A 9 kg battery slides into a box from the side and must not rattle. At the far end it meets rubber stops. At the near end the closed door should hold it, by way of two pads.

The door's flat inner face ends up 4 mm from the battery's carrying handle. The handle's outer face is a bar 124 mm long and 20 mm high, with corners rounded at 5 mm. The pads' centres lie 32 mm to each side of the handle's middle, at its mid-height.

When a wheel drops into a hole the battery pushes toward the door with up to 90 N. The door is opened for every battery change, and nothing loose may fall out. The box is dry but not heated. Make 300 a year.

The pad has to take up tolerance as well as push, so it must be soft and thicker than the gap. I use closed-cell EPDM foam 6 mm thick, which the door presses to 4 as it closes.

Each pad is 50 x 30. Centred at 32 mm, it runs from 7 to 57 mm along the handle and ends where the rounded corner begins. Its height of 30 overlaps the 20 mm bar by 5 above and below, so a battery that sits a little high or low still meets foam. The two pads share 2,000 mm² of contact, and 90 N makes 0.045 N/mm².

Corners rounded at 4 mm are slower to peel. The foam is self-adhesive and stays on the door. It is cut by laser from sheet.

CAD program (CadQuery, mm):

```python
"""Battery pad."""

import cadquery as cq

SEAL_T = 6
PAD_L = 50
PAD_W = 30

result = (
    cq.Workplane("XY")
    .box(PAD_L, PAD_W, SEAL_T, centered=(True, True, False))
    .edges("|Z")
    .fillet(4)
)
```
